On the underside of a floor robot a rubber wiper is held by a clamp that the owner can unscrew when the rubber is worn. From the robot's middle (x rearward, y to the side), the wiper's blade runs along x −9 between y ±35 and then forward to (−32.5, ±61.5); its flange, 1 mm thick, reaches 10 mm back from the blade in the middle and out to y ±74 at the tips. Five 2.2 mm screws stand at (−3.8, 0), (−3.8, ±31.3) and (−25, ±59.2), each in a collar 4.4 mm wide and 0.9 mm high on which the clamp must come to rest. The floor is 8.6 mm below the collars, often damp from mopping, and hands touch the edges; yearly need 100,000.

A plastic clamp would have to be thicker to be as stiff, and here every millimetre comes off the ground clearance. I stamp it from 0.6 mm stainless steel 304, which stands damp floors without plating. One stroke of a compound die cuts the outline and the five 2.5 mm holes.

The outline covers the flange and stops at the blade, which stays free to bend. The band is 10 mm wide in the middle, so at least 3.5 mm of metal remains beside the centre hole. Corners are rounded to R0.8, and the edge toward the floor is broken by 0.2 mm for the hands; the burr faces the rubber. But whoever changes the rubber holds the loose strip by that edge too, and as the die leaves it, it is sharp. So this edge is also broken, by 0.1 mm all round; brushing after the die takes off the burr and does it.

The strip rests on the collars and squeezes the rubber by 0.1 mm at each screw. Between screws, up to 35 mm apart, it will bow a little and press less. Whether hair creeps in there must be tested.

The part in CadQuery (millimetres):

```python
"""Clamp strip. x and y are the robot's; z = 0 lies on the collars, and z runs toward the floor."""

import cadquery as cq

SMALL = 2.2  # thread-forming screws
CLEAR = {SMALL: 2.5}
STRIP = [(1, 37), (-32.5, 74), (-32.5, 61.5), (-9, 35)]  # one half: rear edge, tip, front edge
STRIP_T = 0.6
STRIP_R = 0.8
STRIP_SCREWS = [(-3.8, 0), (-25, 59.2), (-25, -59.2)]
NOZZLE_SCREWS = [(-3.8, 31.3), (-3.8, -31.3)]


def halves_joined(points):
    return points + [(x, -y) for x, y in points[::-1]]


strip = (
    cq.Workplane("XY")
    .polyline(halves_joined(STRIP))
    .close()
    .extrude(STRIP_T)
    .edges("|Z")
    .fillet(STRIP_R)
)
strip = strip.faces(">Z").edges().chamfer(0.2)
strip = strip.faces("<Z").edges().chamfer(0.1)  # brushed: the loose strip is held by this edge too
strip = (
    strip.faces(">Z")
    .workplane(origin=(0, 0, 0))
    .pushPoints(STRIP_SCREWS + NOZZLE_SCREWS)
    .hole(CLEAR[SMALL])
)

result = strip
```
